Wires run through the middle of a robot joint whose motor shaft spins at 3,000 rpm. The part wanted here keeps them off that shaft and turns slowly with the joint's output. Lengths are from its output end.
- It is held by the output flange, in a 9.975 mm bore over the first 14.8 mm.
- From there it passes freely through the motor shaft, whose bore is 11 mm.
- Between 24 and 28 mm, a lip seal for a 10 mm shaft spins on it with the motor and keeps grease in. It is pushed on over the far end, before the encoder ring is fitted.
- At the far end it carries an encoder ring, 1.1 mm thick with a 9.23 mm bore. The ring's outer face must lie 71.2 mm from the datum and follow the output without slip.
- The wire bundle is 3.5 mm thick and twists by 178° each way.
- Needed: 2,000 a year.

The seal lip rubs at 3,000 rpm on a 10 mm diameter, which is 1.6 m/s, so the surface must be smooth and hard-wearing. I turn the part from 304 stainless tube and grind the outside. It needs no plating that could wear through. Aluminium would score under the lip. But plain 304 is too soft as well: annealed, it has about 200 HV, and a rotary lip seal wants a shaft of about 45 HRC, or 450 HV. The lip would in time wear a groove and let grease through to the motor. So after grinding, the tube is carburised at low temperature. That gives a skin of over 800 HV, about 0.02 mm deep, and hardly changes the size.

The outside stays at 10 mm for nearly the whole length. That gives 0.025 mm of interference in the flange, enough to hold a part that carries almost no torque, and 0.5 mm of air to the spinning shaft.

A 1 mm wall leaves an 8 mm bore, more than twice the bundle's thickness, so the wires can twist freely. Both ends of the bore are chamfered to spare the insulation. The last 1.1 mm steps down to 9.2 mm. The encoder ring is bonded there against the shoulder, which sets its height. The shoulder's edge has only a 0.1 mm chamfer, which can nick or fold the seal's lip on its way over. A longer chamfer would use up the shoulder, which is only 0.4 mm wide. So the seal goes on over a thin fitting sleeve, which laps over the step and tapers to 8 mm beyond the tube's end. The sleeve is 10.4 mm across, so the motor shaft passes over it too, with 0.3 mm to spare all round. Then it is drawn off the far end.

CAD program (build123d, mm):

```python
"""Large cable tube."""

import math
from build123d import *

NIP = 0.12  # the gap that is left behind cover and clamp disc when they touch the roller bearing's rings; the case screws then spring the cover's rim down onto the housing
LEAD_IN = 0.3


class Sizes:
    def __init__(self, **sizes):
        self.__dict__.update(sizes)


class Module(Sizes):
    """One size of joint module. Its axis is Z, the shells' seam is at 0, and the output faces up."""

    def __init__(self, **sizes):
        super().__init__(**sizes)
        self.r = self.d / 2
        self.band_end = self.row + self.band / 2
        self.cover_top = self.flange_foot - 0.5 - self.m
        self.roller_top = self.cover_top - 2
        self.cover_foot = self.roller_top - 1
        self.housing_top = self.cover_foot - NIP
        self.roller_foot = self.roller_top - ROLLER_WIDTH
        self.hub_foot = self.roller_foot + self.plug
        self.plug_top = self.hub_foot - NIP
        self.cup_top = self.roller_foot - self.disc
        self.boss_foot = self.cup_top - self.boss_thick
        self.cup_foot = self.cup_top - self.cup
        self.case_top = self.cup_foot + SPLINE_PILOT
        self.housing_foot = self.case_top + self.teeth - 2
        self.wave_top = self.cup_foot + self.teeth - 1
        self.shaft_top = self.wave_top - INPUT_SEAL_WIDTH
        self.ball_top = self.cup_foot - 1 - WAVE_HIGH  # of the front bearing, which floats
        self.stack_top = self.ball_top - self.ball_width + 0.5
        self.stack_foot = self.stack_top - self.stack
        self.ball_foot = self.stack_foot - 1.5 - self.ball_width  # of the rear bearing, which locates the rotor
        self.back = self.ball_foot + 1
        self.case_foot = self.back + 1
        self.brake_foot = self.back - self.brake_thick
        self.shaft_foot = self.brake_foot - RING_GAP - DISH
        self.code = self.shaft_foot - RING_GAP - OUTPUT_RING[1]  # the encoder rings' face
        self.board = self.back - BRAKE_PLATE - self.standoff
        self.lead_r = self.stator / 2 - 3.5


ROLLER_WIDTH = 8
INPUT_SEAL_WIDTH = 3
SPLINE_PILOT = 2.5
BRAKE_PLATE = 1.5
WAVE_HIGH = 1
OUTPUT_RING = (29, 1.1)
TUBE_STEP = 0.4
DISH = 0.5
RING_GAP = 0.3
LARGE = Module(name="Large", shell=82, d=70, row=7, band=7, rim_m=2.5, rim_length=10, m=3, case_length=35, count=8, pcd=64, pin=3, pin_length=12,
               flange_foot=3.5, face=10.5, link_m=4, link_length=10, link_pcd=38, roller_bore=40, roller=56, hub=45, seal=52, disc=2, plug=3,
               gear=20, ratio=100, cup=19, pitch_d=50.8, teeth=7.5, pilot=53, boss=32, boss_thick=3, spigot=16, cup_m=5, cup_length=16, cup_pcd=24,
               shaft=15, ball=24, ball_width=5, ball_name=6802, wave=(2, 0.3), tube=10, stator=60, air=43, stack=18, rotor_bore=33, winding=3,
               brake=54, brake_thick=8, standoff=10, motor_nm=0.86, brake_nm=1, rated=60, peak=107, speed=180,
               inlet=(-1, 15), outlet=20, pad_r=26.5, bundle=3.5, tie=20, bus_amps=8, motor_amps=11.5)


def broken(outline):
    """An outline of (r, z) or (r, z, chamfer) corners, with its chamfers drawn out."""
    points = []
    for before, corner, after in zip([outline[-1], *outline], outline, [*outline[1:], outline[0]]):
        if len(corner) == 2:
            points.append(corner)
        else:
            points += [tuple(c + (o - c) * corner[2] / math.dist(corner[:2], other[:2]) for c, o in zip(corner[:2], other)) for other in (before, after)]
    return points


def half_section(outline):
    return Plane.XZ * Face(Wire.make_polygon(broken(outline)))


def cable_tube_outline(j):
    """It is pressed into the output flange, and the output encoder's ring lies against its shoulder."""
    r, bore, shoulder = j.tube / 2, j.tube / 2 - 1, j.code + OUTPUT_RING[1]
    return [(bore, 0, LEAD_IN), (r, 0, LEAD_IN), (r, shoulder, 0.1), (r - TUBE_STEP, shoulder), (r - TUBE_STEP, j.code, 0.1), (bore, j.code, LEAD_IN)]


j = LARGE

# Ground outside, then carburised at low temperature: skin over 800 HV, about 0.02 deep.
# The seal goes on over a tapered fitting sleeve, 10.4 across, which covers the shoulder's edge.
with BuildPart() as tube:
    revolve(half_section(cable_tube_outline(j)))

result = tube.part
```
